A drone's camera looks out through its nose, and we need the plate that closes the gap around it. Measure from the centreline, with the ground at z = 0 and the nose toward −y.

The camera is 13.4 mm in diameter and turns on a cross axis at y = −86, z = 23.7. It has 0.14 mm of play to each side in its bearings. It swings from straight ahead to straight down and must never touch the plate. The lower shell holds the plate between y = −92.1 and y = −90.6, behind an opening 30.6 mm wide at z = 26. Where the plate stands, the inside of that shell is 34.2 mm wide at z = 26 and 35.1 mm at z = 39, and its floor is at z = 14.8. Above z = 39 the upper shell's opening is about 31 mm wide, and the visor's underside is at about z = 44.3 on the centreline. Loads are only fingers and grass. Make it for dry outdoor use, 60,000 a year.

The shells already offer a 1.5 mm slot, so a 1.4 mm plate can be trapped there without screws. Moulded ABS suits the shape and the quantity.

Below z = 38.8 the plate is up to 34.2 mm wide, so its edges stay behind the lower shell's opening. Above that it steps in to 30.4 mm, within the width of the upper shell's opening. Its crowned top reaches z = 44.1, just under the visor.

The camera's opening is an arch centred on the tilt axis. It is 15.2 mm wide at the back and 15.0 mm at the front, which leaves at least 0.8 mm on each side while plate and camera are centred. A gap of 0.3 mm would be too little, because nothing centres the plate: it can slide 0.4 mm sideways in the lower shell and sink 0.2 mm to its floor, and with the camera's own 0.14 mm the two can close up by √(0.54² + 0.2²) = 0.58 mm. The other 0.2 mm is for the plate's rocking in its slot and for the mouldings' tolerances. The arch is open at the bottom, because a closed ring would stop the lens on its way down.

A raised rim runs 4 mm forward around the camera and tapers from 18 to 17 mm across. It shields the sides of the housing, and its taper lets the mould's front half draw off toward the nose. Its wall is 1.4 mm thick at the root, like the plate, and 1 mm at the tip. A root 21.2 mm across would put 3 mm of solid ABS beside the 1.4 mm plate, which would sink and cool slowly.

The part in CadQuery (millimetres):

```python
"""Nose plate."""

import cadquery as cq

FRONT_ARM_Z, REAR_ARM_Z = 37, 17  # undersides of the arm roots
WALL = 1.4
SEAM = [(-8, FRONT_ARM_Z + 2), (20, REAR_ARM_Z + 2)]  # y and z where the seam between the shells steps down
TILT_Z = 23.7
CHEEK_X = 7.2
PLATE_Y, PLATE_HALF, PLATE_FOOT_Z = -92, 15.7, 15
ARCH_BASE_R, ARCH_RIM_R, ARCH_L, ARCH_FOOT_Z = 9, 8.5, 4, 12.7


def crowned(y, half, crown):
    """A cross section from its +x half, bottom to top, closed by an arc through the crown."""
    left = [(-x, z) for x, z in half]
    return (
        cq.Workplane("XZ", origin=(0, y, 0))
        .polyline([*reversed(left), *half])
        .threePointArc((0, crown), left[-1])
        .close()
    )


def arch(y, radius, foot):
    return (
        cq.Workplane("XZ", origin=(0, y, 0))
        .moveTo(-radius, TILT_Z)
        .lineTo(-radius, foot)
        .lineTo(radius, foot)
        .lineTo(radius, TILT_Z)
        .threePointArc((0, TILT_Z + radius), (-radius, TILT_Z))
        .close()
        .val()
    )


def make_nose_plate():
    """The recessed face of the nose, with the raised arch round the camera."""
    back, seam = PLATE_Y + WALL, SEAM[0][1]
    half = [(13.9, PLATE_FOOT_Z), (16.7, 26), (17.1, seam - 0.2), (PLATE_HALF - 0.5, seam - 0.2), (PLATE_HALF - 0.5, 42.8)]
    plate = crowned(PLATE_Y, half, 44.1).extrude(-WALL)

    base = cq.Solid.makeLoft([arch(PLATE_Y, ARCH_BASE_R, PLATE_FOOT_Z), arch(PLATE_Y - 0.2, ARCH_BASE_R - 0.1, PLATE_FOOT_Z)], True)
    rim = cq.Solid.makeLoft([arch(PLATE_Y - 0.2, ARCH_BASE_R - 0.1, ARCH_FOOT_Z), arch(PLATE_Y - ARCH_L, ARCH_RIM_R, ARCH_FOOT_Z + 0.1)], True)
    # clears the camera wherever the plate lies in its slot
    opening = cq.Solid.makeLoft([arch(back, CHEEK_X + 0.4, 5), arch(PLATE_Y - ARCH_L, CHEEK_X + 0.3, 5)], True)
    # a line across each cheek
    lines = (
        cq.Workplane("XZ", origin=(0, PLATE_Y, TILT_Z + 0.4))
        .pushPoints([(side * 13.2, 0) for side in (1, -1)])
        .box(4.6, 0.9, 0.7)
    )
    return plate.union(base).union(rim).cut(opening).cut(lines)


result = make_nose_plate()
```
